Each driven wheel of a cleaning robot sits on a swinging arm, and a pair of ears hangs that arm's 8 mm pivot pin below a steel plate. Take the pin's axis and the arm's mid-plane as datum: the plate's underside is 42.65 mm above the axis, the arm is 28 mm wide at the pin, and the plate has M4 nuts 6 mm to each side of the axis, 6 mm out from the mid-plane. The opposite ear uses the other side of the mid-plane. The arm's motor, 42 mm across, passes beside the inner ear: its axis is 30.6 mm behind the pin's and 8.2 mm below it, and swings down with the arm by 10°. When one wheel stops the robot, the worse ear takes 420 N fore and aft at the pin. Cables pass close by, the floor is wet at times, and 12,000 are needed a year.

The load runs along the sheet, so a flat ear with one bent foot is enough. I cut it from 3 mm S500MC steel and bend it once; at this number a laser and a brake need no die.

The inner face stands 14.5 mm from the mid-plane, 0.5 mm clear of the arm. The foot turns inward over the arm and stops 0.5 mm short of the mid-plane, so two identical ears, one turned round, make a pair.

The ear is 18 mm wide at the pin and 24 mm at the foot, where the bending is greatest. There 420 N × 37 mm over 3 × 24²/6 = 288 mm³ gives 54 MPa, low even for mild steel.

The foot decides the steel. Between the bend and the screws the same load twists it: 420 N × 41 mm over 0.307 × 24 × 3² = 66 mm³ gives 260 MPa in shear, and mild steel yields at about 145 MPa. S500MC yields in shear at about 290 MPa, a tenth above the load's stress, and takes the bend's 3 mm inside radius. The sheet comes without zinc, so the ear is zinc-plated after drilling and tumbling.

The pin's hole is 8.3 mm, and the 8 mm corners below it keep the ear 1.4 mm clear of the motor. The two 4.5 mm screw holes lie close to the bend and would be pulled oval by it, so they are drilled afterwards. Tumbling takes the burrs off the edges that the cables pass.

The model, in OpenSCAD:

```openscad
/* Pivot ear. Two of them hang an arm from the frame plate.
x = 0 is the pin's axis and y = 0 the arm's mid-plane, but z is measured from the floor: the pin's axis is at z = 97.35, the plate's underside at z = 140. */

$fn = 96;

CLEAR_M4 = 4.5;
FRAME_Z = 140;
FRAME_T = 3;
FRAME_TOP = FRAME_Z + FRAME_T;
WHEEL_R = 65;
ARM_RISE = 15;
ARM_Y = [150, 175, 178, 183.5];
PIVOT_U = 125;
PIVOT_D = 8;
PIVOT_Z = WHEEL_R + PIVOT_U * sin(ARM_RISE);
EAR_GAP = 0.5;
EAR_T = 3;                                     // S500MC: the load twists the foot at 260 MPa in shear, too much for mild steel
EAR_Y = (ARM_Y[2] - ARM_Y[0]) / 2 + EAR_GAP;
EAR_W = 24;
BEND_R = EAR_T;                                // inside radius
TIP_R = 8;
EPS = 0.01;

// Points on an arc about c, from angle a0 to a1.
function arc(c, r, a0, a1, n = 24) =
    [for (i = [0:n]) c + r * [cos(a0 + (a1 - a0) * i / n), sin(a0 + (a1 - a0) * i / n)]];

// The bent strip, seen along x: (y, z).
module strip() {
    bend = [EAR_Y - BEND_R, FRAME_Z - EAR_T - BEND_R];
    polygon(concat(
        [[EAR_Y + EAR_T, PIVOT_Z - 12]],
        arc(bend, BEND_R + EAR_T, 0, 90),
        [[0.5, FRAME_Z], [0.5, FRAME_Z - EAR_T]],
        arc(bend, BEND_R, 90, 0),
        [[EAR_Y, PIVOT_Z - 12]]
    ));
}

// The ear's outline, seen along y: (x, z).
module side() {
    x = 9 - TIP_R;
    z = PIVOT_Z - 9 + TIP_R;
    polygon(concat(
        arc([-x, z], TIP_R, 180, 270),
        arc([x, z], TIP_R, 270, 360),
        [[9, PIVOT_Z + 14], [EAR_W / 2, PIVOT_Z + 30], [EAR_W / 2, FRAME_TOP],
         [-EAR_W / 2, FRAME_TOP], [-EAR_W / 2, PIVOT_Z + 30], [-9, PIVOT_Z + 14]]
    ));
}

difference() {
    intersection() {
        rotate([90, 0, 90])
            linear_extrude(EAR_W + 2 * EPS, center = true)
                strip();
        translate([0, 30, 0])
            rotate([90, 0, 0])
                linear_extrude(30)
                    side();
    }

    // pin
    translate([0, 0, PIVOT_Z])
        rotate([-90, 0, 0])
            cylinder(d = PIVOT_D + 0.3, h = 30);

    // screws into the frame plate
    for (x = [-6, 6])
        translate([x, 6, FRAME_Z - EAR_T - EPS])
            cylinder(d = CLEAR_M4, h = EAR_T + 2 * EPS);
}
```
